- Holds and insulates three socket contacts (live plus and minus, with earth between them) at the back of a battery bay, where a module's plug enters blind.
- Datum: the mounting face, on the middle contact's axis.
- Contacts: on one line at 0 and ±11 mm. Barrel 5.5 mm; collar 7 x 1.2 mm, lying on the datum face; mouth 14.4 mm forward. Its fingers spread 0.04 mm a side over a 3.6 mm pin.
- Carrier floor: holes for 2.9 mm screws at ±21 mm on that line. Free area 18 x 49.4 mm.
- The plug's tubes surround each contact. Their mouths, 9.0 mm bore, stop 4 mm from the datum; the bore narrows to 8.6 mm toward the floor at 21 mm.
- A module is drawn with up to 100 N.
- 205 V DC, 33 A, 0 to 40 °C. A 12 mm finger must not touch metal.
- 8,000 a year.

Plus and minus stay live when the module is out, so each contact stands inside its own insulating tower. The part is moulded in flame-retardant PBT with 30 % glass; 8,000 a year carry a tool.

A tower ends 17 mm from the mounting face and is 8.4 mm across at its root. That leaves about 0.3 mm a side in the plug's tube and a wall of about 1.1 mm round the contact. Its mouth narrows from 4.9 to 3.9 mm: it leads the 3.6 mm pin in and keeps a finger out. The metal begins 2.6 mm behind it.

The bore tapers from 6.15 to 5.88 mm, so the mould's core draws out and the fingers still have 0.19 mm a side to spread.

Each collar lies in a 7.2 mm seat, trapped against the carrier. If the whole 100 N pull went through the three shoulders, they would see 100 / (3 x 6.3 mm²) = 5 MPa. The 2.5 mm flange stays clear of the tubes' mouths.

The part in FreeCAD (millimetres):

```python
"""Receptacle."""

import FreeCAD as App
import Part
from FreeCAD import Vector

SIDES = (1, -1)
ROOT_R = 0.5
POLE_ZS = (11, 0, -11)
PLUG_SCREW_Z = 21
CONNECTOR_W, CONNECTOR_H, CONNECTOR_T = 17, 49, 2.5
TOWER_D, TOWER_H, TOWER_LIP, TOWER_BORES = 8.4, 17, 2.5, (6.15, 5.88)  # the bore leaves the spread fingers free
PIN_D = 3.6
BARREL_D = 5.5
COLLAR_D = 7
COLLAR_T = 1.2

POLES = [Vector(0, z, 0) for z in POLE_ZS]
CONNECTOR_HOLES = [Vector(0, s * PLUG_SCREW_Z, 0) for s in SIDES]


def rounds(spots, d, z0, z1, end_d=None):
    """A cylinder at each spot from z0 up to z1 on its axis, or a cone from d to end_d."""
    solids = []
    for p in spots:
        base = p + Vector(0, 0, z0)
        if end_d is None:
            solids.append(Part.makeCylinder(d / 2, z1 - z0, base))
        else:
            solids.append(Part.makeCone(d / 2, end_d / 2, z1 - z0, base))
    return solids


def rims(shape, z):
    """The full circles at height z."""
    return [e for e in shape.Edges if e.isClosed() and abs(e.CenterOfMass.z - z) < 1e-4]


plate = Part.makeBox(CONNECTOR_W, CONNECTOR_H, CONNECTOR_T, Vector(-CONNECTOR_W / 2, -CONNECTOR_H / 2, 0))
plate = plate.makeFillet(2, [e for e in plate.Edges if abs(e.CenterOfMass.z - CONNECTOR_T / 2) < 1e-4])

receptacle = plate.multiFuse(rounds(POLES, TOWER_D, CONNECTOR_T, TOWER_H, TOWER_D - 0.3)).removeSplitter()
receptacle = receptacle.makeFillet(ROOT_R, rims(receptacle, CONNECTOR_T))
receptacle = receptacle.makeChamfer(0.5, rims(receptacle, TOWER_H))

for bores in (
    rounds(POLES, TOWER_BORES[0], 0, TOWER_H - TOWER_LIP, TOWER_BORES[1]),
    rounds(POLES, PIN_D + 0.3, TOWER_H - TOWER_LIP, TOWER_H, PIN_D + 1.3),
    rounds(POLES, COLLAR_D + 0.2, 0, COLLAR_T),
    rounds(POLES, BARREL_D + 0.9, COLLAR_T, COLLAR_T + 0.3, TOWER_BORES[1]),
    rounds(CONNECTOR_HOLES, 3.2, 0, CONNECTOR_T),
):
    receptacle = receptacle.cut(bores)

result = receptacle.removeSplitter()
Part.show(result)
```
